- Holds down a row of three battery blocks, 282 mm long and 6.5 kg in all, on each side of a robot. The right-hand one also carries a whip antenna. One design for both; 600 a year.
- Datum: the blocks' top face, midway along the row, on the line between two M5 studs that stand at ±148 mm.
- The hull's wall is 24 mm to one side of that line. The batteries' plugs begin 27 mm to the other.
- Antenna: 420 g, 34 mm base with four M3 threads, on a grid of 18 mm along and 14 mm across, centred 24 mm from the middle. It is screwed on from below, and the bar must still lie flat on the batteries.
- Shock: 5 g upward.
- Batteries are changed in the field.

At 5 g the row pushes up with 6.5 × 9.81 × 5 = 320 N, spread between studs 296 mm apart. The moment is 320 × 0.296 / 8 = 11.8 N m. The antenna pulls upward too, with 0.42 × 9.81 × 5 = 21 N, 124 mm from one stud and 172 mm from the other. That adds 21 × 0.124 × 0.172 / 0.296 = 1.5 N m, so the right-hand bar bears up to 13.3 N m.

A flat bar, 28 × 5 mm, takes that with 114 MPa in its full section and about 175 MPa across the antenna's holes. 6061-T6 yields at 240. At 4 mm thickness the holes' section would pass that limit, with about 280.

The width clears the wall by 10 mm and the plugs by 13. The length is 310 mm, 7 mm past each stud, with rounded corners.

The four M3 holes are countersunk from below, so their heads don't press into the batteries. Every bar gets them, and a spare fits either side. Each bar is cut by laser, and only these holes are made in a jig. Two nuts free it for a battery change.

CAD program (CadQuery, mm):

```python
"""Battery bar."""

import cadquery as cq


def grid(xs, ys):
    return [(x, y) for x in xs for y in ys]


def both(v, about=0):
    return (about - v, about + v)


BATTERY = (94, 65, 151)
BLOCKS = 3
BAR_W = 28
BAR_T = 5
STUDS_X = both(BLOCKS * BATTERY[0] / 2 + 7)
ANTENNA_X = -24
ANTENNA_SCREWS = grid(both(9), both(7))
CLEAR = {2: 2.4, 3: 3.4, 4: 4.5, 5: 5.5, 6: 6.6, 8: 9}


def countersink(points, m):
    """For ISO 10642 heads."""
    return points.cskHole(CLEAR[m], 2.25 * m, 90)


def make_battery_bar():
    """Holds a battery's blocks down on their pad; the right one carries the thick antenna"""
    bar = (
        cq.Workplane("XY")
        .box(2 * STUDS_X[1] + 14, BAR_W, BAR_T, centered=(True, True, False))
        .edges("|Z")
        .fillet(6)
        .faces(">Z")
        .workplane(origin=(0, 0, BAR_T))
        .pushPoints(grid(STUDS_X, [0]))
        .hole(CLEAR[5])
    )
    screws = bar.faces("<Z").workplane(origin=(ANTENNA_X, 0, 0)).pushPoints(ANTENNA_SCREWS)
    return countersink(screws, 3)


result = make_battery_bar()
```
